A servo moves a helicopter's swashplate through this lever, ±30° with up to 4 N m, and any play shows in the rotor's control. The servo's output has the standard 25-tooth spline, 5.9 mm across less 0.02 mm for clearance, and 3.5 mm long, above a shoulder that is the datum, and an M3 thread in its end. The servo's case reaches to 0.2 mm below the datum within a diameter of 13 mm. The link's joint is 9 mm wide, has an M3 screw that leaves 5 mm of thread beyond it, and must be centred 20 mm from the output's axis and 11.5 mm above the datum. On one servo of the three a hinge takes its place, also at 20 mm but centred 1.3 mm below the datum; its screw has a shoulder 6 mm long and 5 mm of M3 thread, and enters from below. It works outdoors in rain. Three serve each aircraft, 450 a year.

At 20 mm, 4 N m becomes 200 N. The spline is the critical spot: at its mean radius of 2.85 mm the teeth share 1.4 kN. Some 0.2 mm of height over 3.5 mm of length and 25 teeth gives 17.5 mm², or 80 MPa. I take 7075-T6, milled from below and then faced, and anodised.

The teeth are broached in a blind socket. It goes 1 mm deeper than they do, so that the chips have somewhere to go. A 2.4 mm floor remains above for the head of the central screw, and the 11 mm hub leaves 2.6 mm of wall round the spline. The output's spline is 5.88 mm across. A socket of 5.92 mm would slide on, but the teeth's sloping flanks turn these 0.04 mm into 0.25 mm of play each way at the joint; friction under an M3 screw doesn't hold 4 N m, so the rotor's control would show it. The socket is therefore 5.87 mm across, and may come out at 5.86 mm, measured after anodising. That is 0.01 to 0.02 mm narrower than the output's spline, so that the central screw presses the horn on without play.

The joint's width puts the top face 7 mm above the shoulder. The arm is 7.5 mm wide and 5.3 mm thick, which gives the joint's screw its full 5 mm of thread. Where the arm leaves the hub, 200 N at 14.5 mm makes 58 MPa in bending, and the joint's height above the arm adds about 30 MPa in twist. The arm's underside lies 1.7 mm above the servo's shoulder, just where the hinge screw's own shoulder ends, so one horn serves all three servos.

The model, in build123d:

```python
"""Servo horn. The output's axis is z, and its shoulder, the datum, lies at z = 11.8."""

import math
from functools import cache
from build123d import *

HORN_L, HORN_FOOT, HORN_TOP, HORN_TIP = 20, 11.8, 18.8, 13.5  # the arm's length, then heights; the output's shoulder is at HORN_FOOT
SPLINE_TEETH, SPLINE_D, SPLINE_CORE, SPLINE_TOP = 25, 5.9, 5.5, 15.4  # the standard 25-tooth servo spline
UP = (0, 0, 1)
DOWN = (0, 0, -1)
AFT = (1, 0, 0)
RIGHT = (0, 1, 0)
CUT = Mode.SUBTRACT


def sin(degrees):
    return math.sin(math.radians(degrees))


def cos(degrees):
    return math.cos(math.radians(degrees))


def facing(point, way, x=None):
    """The place at a point whose z runs along way."""
    return Location(Plane(origin=point, z_dir=way, x_dir=x))


def outline(points, r=0):
    """A polygon; a corner is rounded by its third number, or else by r."""
    with BuildSketch(mode=Mode.PRIVATE) as sketch:
        with BuildLine():
            Polyline([p[:2] for p in points], close=True)
        make_face()
        for p in points:
            if radius := p[2] if len(p) > 2 else r:
                fillet(sketch.vertices().sort_by_distance((p[0], p[1], 0))[0], radius)
    return sketch.sketch


def discs(centres, d):
    with BuildSketch(mode=Mode.PRIVATE) as sketch:
        with Locations(*centres):
            Circle(d / 2)
    return sketch.sketch


def slot(a, b, w):
    with BuildSketch(mode=Mode.PRIVATE) as sketch:
        SlotCenterPoint(((a[0] + b[0]) / 2, (a[1] + b[1]) / 2), b, w)
    return sketch.sketch


def pad(axis, sketch, start, end, mode=Mode.ADD):
    """Extrudes a sketch along an axis. It is drawn in (y, z) for "x", in (x, z) for "y" and in (x, y) for "z"."""
    plane, way = {"x": (Plane.YZ.offset(start), AFT), "y": (Plane.XZ.offset(-start), RIGHT), "z": (Plane.XY.offset(start), UP)}[axis]
    extrude([face.moved(plane.location) for face in sketch.faces()], end - start, dir=way, mode=mode)


def holes(points, out, profile):
    """Cuts a hole of a profile of (radius, depth) at each point of a face that looks toward out."""
    tool = Solid.revolve(outline([(0, -profile[0][1]), *((r, -depth) for r, depth in profile)]).face().moved(Plane.XZ.location), 360, Axis.Z)
    add([tool.moved(facing(p, out)) for p in points], mode=CUT)


def bore(points, out, d, depth, lead=0):
    holes(points, out, [(d / 2 + lead, 0), *([(d / 2, lead)] if lead else []), (d / 2, depth), (0, depth)])


def spline(play=0):
    return [(r * cos(angle), r * sin(angle)) for k in range(SPLINE_TEETH) for r, angle in (((SPLINE_D + play) / 2, 360 * k / SPLINE_TEETH), ((SPLINE_CORE + play) / 2, 360 * (k + 0.5) / SPLINE_TEETH))]


@cache
def make_horn():
    with BuildPart() as horn:
        pad("z", discs([(0, 0)], 11), HORN_FOOT, HORN_TOP)
        pad("z", slot((0, 0), (HORN_L, 0), 7.5), HORN_TIP, HORN_TOP)
        bore([(0, 0, HORN_FOOT)], DOWN, SPLINE_CORE, SPLINE_TOP + 1 - HORN_FOOT)  # deeper than the teeth, for the broach's chips
        pad("z", outline(spline(-0.03)), HORN_FOOT, SPLINE_TOP, CUT)  # after anodising; 0.01 narrower than the output's spline, and so pressed on
        bore([(0, 0, HORN_TOP)], UP, 3.4, 7)
        bore([(HORN_L, 0, HORN_TOP)], UP, 3, 7)
    return horn.part


result = make_horn()
```
